Propeller for two of the four rotors of an indoor toy quadcopter. It turns anticlockwise, seen from above. Heights in mm from the hub's lower end.

- Lift: 17 g at 9,500 rpm in hover and 26 g at 11,700 rpm.
- Turns within the 73 bore of a guard ring, whose top is at 5.7.
- Below it, a gear pod rises to 3.2 and reaches 11.1 from the axis on one side.
- Sits on a gear stem that tapers from 3.2 thick at its foot to 3.0 at its end, at 6.9.
- Driven by three dogs, 1 wide, at 60°, 180° and 300°. They reach 2.35 from the axis and 1.3 up. Peak torque 5 mN m.
- The customer changes it with one 1.4 screw, whose head is 2.7 wide.
- Blades must survive being stopped by furniture or a finger.
- 400,000 a year.

A blade that gets stopped should bend and spring back, so this is polypropylene, injection moulded in one piece.

Three blades sweep 69 mm and leave 2 mm to the ring. Their outer ends turn just above its top, by up to about 2 mm, so the ring keeps walls off them but not a finger that comes over it. The chord falls from about 11 mm near the hub to 6 mm near the tip, and the angle from 25 to 17 degrees, because the tip moves faster. The straight, high edge leads. Whether this shape gives 26 g must be measured.

The blades are 0.75 to 1 mm thick, with 0.5 mm edges. At full speed each pulls outward with about 5 N. On roughly 4 mm² at its root that is about 1.2 MPa.

The hub is a socket that rests on the gear's stem. Three notches, 1.1 mm wide, take the dogs, so the screw carries no torque. A 3 mm recess sinks the screw's head, over a 1 mm floor. The hub's head is 5.4 mm across, to leave a wall round that recess.

The other two rotors take the mirror image of this propeller, on the same stem and dogs. Without a mark nothing would tell the customer which is which, and the wrong one pushes down and tips the toy over. So each blade has a letter A on top near the hub, 2.5 mm tall and raised 0.15 mm. All three carry it, to keep the balance. The mirror image needs a B there instead. A mirrored A still reads as an A, so its designer is asked to add the B after mirroring. The frame's designer is asked for the matching letter, also 2.5 mm tall and raised 0.15 mm, on top of each guard ring, where the flat is 2.8 mm wide. It shows the customer where each one goes.

The part in build123d (millimetres):

```python
"""Propeller A. Turns anticlockwise, seen from above. z = 0 is the hub's lower end.
HUB_TOP, SPIGOT_TOP, STEM_Z, SEAT_Z and the heights in BLADE count from the floor under the toy, 26.3 lower."""

import math
from build123d import *

DRAFT = 1.5
FINE_DRAFT = 0.75  # deep walls and bores
SCREW_HOLE = 1.6
HUB_TOP = 35.5
SPIGOT_D, SPIGOT_TOP = 3.2, 33.2  # the gear's stem, inside the propeller
DOG_W, DOG_H = 1.0, 1.5  # three dogs drive the propeller
HEAD_D, HEAD_H, STEM_D, STEM_Z, RECESS_D, SEAT_Z = 5.4, 2.3, 4.9, 26.3, 3.0, 34.2
BLADE = [(1.0, (1.9, 34.6), (-0.9, 34.0), 0.1, 1.0),
         (8.2, (2.0, 34.5), (-8.2, 29.8), 0.6, 0.95),
         (32.4, (2.0, 33.8), (-4.0, 32.0), 0.45, 0.8),
         (33.7, (1.5, 33.8), (-3.8, 32.1), 0.4, 0.8),
         (34.3, (0.4, 33.6), (-3.2, 32.4), 0.2, 0.75)]
BLADE_EDGE, CREST = 0.5, 0.4  # thickness at the edges; the crest's place along the chord
# Letter A on each blade, which tells it from the mirror image: place of its foot, how far it is raised, outline and eye. Its top points to the blade's tip
LETTER_FOOT, LETTER_H = (9.3, -3), 0.15
LETTER = [(0, -1.2), (2.5, -0.3), (2.5, 0.3), (0, 1.2), (0, 0.7), (0.5, 0.52), (0.5, -0.52), (0, -0.7)]
LETTER_EYE = [(0.9, -0.38), (1.95, 0), (0.9, 0.38)]
ON_FLOOR = (Align.CENTER, Align.CENTER, Align.MIN)


def lean(height, draft=DRAFT):
    """How far a drafted wall leans over that height."""
    return height * math.tan(math.radians(draft))


def strip(x0, x1, width):
    """A rectangle along x."""
    with BuildSketch() as sketch:
        with Locations(((x0 + x1) / 2, 0)):
            Rectangle(x1 - x0, width)
    return sketch.sketch


def blade_line(section, offset_edge=0.0, offset_middle=0.0):
    """Leading edge, middle and trailing edge of a blade section's camber line, raised by the offsets; z = 0 is the hub's lower end."""
    radius, (y0, z0), (y1, z1), camber, _ = section
    slope = math.hypot(y0 - y1, z0 - z1) / (y0 - y1)
    points = (y0, z0 + offset_edge), (y0 + CREST * (y1 - y0), z0 + CREST * (z1 - z0) + (camber + offset_middle) * slope), (y1, z1 + offset_edge)
    return [(y, z - STEM_Z) for y, z in points]


def blade_section(section):
    upper, lower = [blade_line(section, side * BLADE_EDGE / 2, side * section[-1] / 2) for side in (1, -1)]
    with BuildSketch(Plane.YZ.offset(section[0])) as sketch:
        with BuildLine():
            Spline(*upper)
            Line(upper[-1], lower[-1])
            Spline(*lower[::-1])
            Line(lower[0], upper[0])
        make_face()
    return sketch.sketch


top, neck, socket = HUB_TOP - STEM_Z, HUB_TOP - HEAD_H - STEM_Z, SPIGOT_TOP - STEM_Z
with BuildPart() as blade:
    loft([blade_section(section) for section in BLADE], ruled=True)
with BuildPart() as letter:  # cut from a blade set higher, so that it follows the blade's upper side
    with Locations((0, 0, LETTER_H)):
        add(blade.part)
    with BuildSketch():
        with Locations(LETTER_FOOT):
            Polygon(*LETTER, align=None)
            Polygon(*LETTER_EYE, align=None, mode=Mode.SUBTRACT)
    extrude(amount=top, mode=Mode.INTERSECT)
with BuildPart() as propeller:
    Cone(STEM_D / 2 - lean(neck, FINE_DRAFT) + 0.05, STEM_D / 2 + 0.05, neck, align=ON_FLOOR)
    with Locations((0, 0, neck)):
        Cylinder(HEAD_D / 2, HEAD_H, align=ON_FLOOR)
    fillet(propeller.edges().group_by(Axis.Z)[-1], 0.25)
    with PolarLocations(0, 3):
        add(blade.part)
        add(letter.part)
    with Locations((0, 0, top)):
        CounterBoreHole(SCREW_HOLE / 2, RECESS_D / 2, HUB_TOP - SEAT_Z)
    # Socket for the gear's stem, and notches for its dogs
    Cone(SPIGOT_D / 2 + 0.03, SPIGOT_D / 2 + 0.03 - lean(socket, FINE_DRAFT), socket, align=ON_FLOOR, mode=Mode.SUBTRACT)
    for angle in (60, 180, 300):
        extrude(Rot(Z=angle) * strip(SPIGOT_D / 4, STEM_D, DOG_W + 0.1), amount=DOG_H, taper=DRAFT, mode=Mode.SUBTRACT)

result = propeller.part
```
